This is the lower half of the oil-filled, rotating head of a granite polisher, which drives six radial shoe shafts with 185 N m in all while wet slurry surrounds it; 60 are made a year. From its underside, the shoe axes lie at 47, and each shaft's 46.03 housing is pressed in from inside, with a 50 diameter, 3 thick flange that must begin 102 from the head's axis. A hub with an 85.9 register, an 81 x 3 O-ring in that register and a 122 flange comes from below with eight M6 x 20 countersunk screws on a 104 circle, the cover has a 262 bore and M8 threads for six screws 100 long on a 280 circle, its rim rests at 81, and the joint takes a 257 x 3 O-ring; the oil must drain from below. From 78 up, a gear pinion that hangs from the cover reaches 109 from the axis.

The flanges decide the shape of the room. On a round wall of radius 105, a flat 50 flange would stand 3 off at its middle. The room is therefore a hexagon, 210 across its flats, with corners of 30 radius for a stout cutter. Each flat seats one flange, 102 + 3 from the axis. Above 73 the room is turned out to 236, which clears the pinion by 9.

Cast iron suits the pressed housings and damps the rocking. The outside and steps are turned, then the hexagon is milled and six 46 bores go through the 43 thick walls.

The floor is 19 thick, for M6 threads 12 deep and two M12 x 1.5 drain plugs. Its 86 hole centres the hub and seals on the hub's O-ring. A 261.88 spigot, 10 high, centres the cover and carries the O-ring's groove. The cover's screws pass between the shoes, clear of their bores.

The part in CadQuery (millimetres):

```python
"""Head body."""

import math
import cadquery as cq

PITCH = {4: 0.7, 5: 0.8, 6: 1, 8: 1.25, 10: 1.5, 12: 1.75, 14: 2, 16: 2, 20: 2.5}
CLEAR = {4: 4.5, 5: 5.5, 6: 6.6, 8: 9, 10: 11, 12: 13.5, 14: 16, 16: 17.5, 20: 22}
EDGE = 0.6

SHOES = 6
SHOE_Z = 747
BODY_Z = 700
COVER_Z = 781
HUB_PCD = 104
HUB_SCREWS = 8
HEAD_ROOM = 210
HEAD_ROOM_R = 30
COVER_PCD = 280
PLUG_D = 12
PLUG_PCD = 150
SHOE_BORE = 46

floor = 19
shoulder = COVER_Z - BODY_Z
length = shoulder + 10


def tapped(m, depth):
    """Blind threads, with the core hole three pitches deeper and the drill's point."""
    core, deep = m - PITCH[m], depth + 3 * PITCH[m]
    return (
        cq.Workplane("XZ")
        .polyline([(0, 0), (m / 2, 0), (m / 2, depth), (core / 2, depth), (core / 2, deep), (0, deep + 0.3 * core)])
        .close()
        .revolve(360, (0, 0, 0), (0, 1, 0))
        .val()
    )


outside = [
    (296 / 2 - EDGE, 0),
    (296 / 2, EDGE),
    (296 / 2, shoulder - EDGE),
    (296 / 2 - EDGE, shoulder),
    (261.88 / 2, shoulder),
    (261.88 / 2, 84),
    (257.2 / 2, 84),
    (257.2 / 2, 88),
    (261.88 / 2, 88),
    (261.88 / 2, length - EDGE),
    (261.88 / 2 - EDGE, length),
]
bore = [
    (236 / 2 + EDGE, length),
    (236 / 2, length - EDGE),
    (236 / 2, 73),
    (206 / 2, 73),
    (206 / 2, floor),
    (86 / 2 + EDGE, floor),
    (86 / 2, floor - EDGE),
    (86 / 2, EDGE),
    (86 / 2 + EDGE, 0),
]
body = cq.Workplane("XZ").polyline(outside + bore).close().revolve(360, (0, 0, 0), (0, 1, 0))

room = (
    cq.Workplane("XY", origin=(0, 0, floor))
    .polygon(SHOES, HEAD_ROOM / math.cos(math.pi / SHOES))
    .extrude(length)
    .edges("|Z")
    .fillet(HEAD_ROOM_R)
    .rotate((0, 0, 0), (0, 0, 1), 30)
)
body = body.cut(room)

screw = tapped(6, 12)
hub_screws = (
    cq.Workplane("XY")
    .polarArray(HUB_PCD / 2, 0, 360, HUB_SCREWS)
    .eachpoint(lambda loc: screw.moved(loc))
)
body = body.cut(hub_screws)

# oil drains
drains = cq.Workplane("XY").polarArray(PLUG_PCD / 2, 90, 360, 2).circle(PLUG_D / 2).extrude(floor)
body = body.cut(drains)

shoe_bore = cq.Workplane("YZ", origin=(100, 0, SHOE_Z - BODY_Z)).circle(SHOE_BORE / 2).extrude(50)
for k in range(SHOES):
    body = body.cut(shoe_bore.rotate((0, 0, 0), (0, 0, 1), 360 * k / SHOES))

cover_holes = cq.Workplane("XY").polarArray(COVER_PCD / 2, 30, 360, SHOES).circle(CLEAR[8] / 2).extrude(shoulder)
body = body.cut(cover_holes)

result = body
```
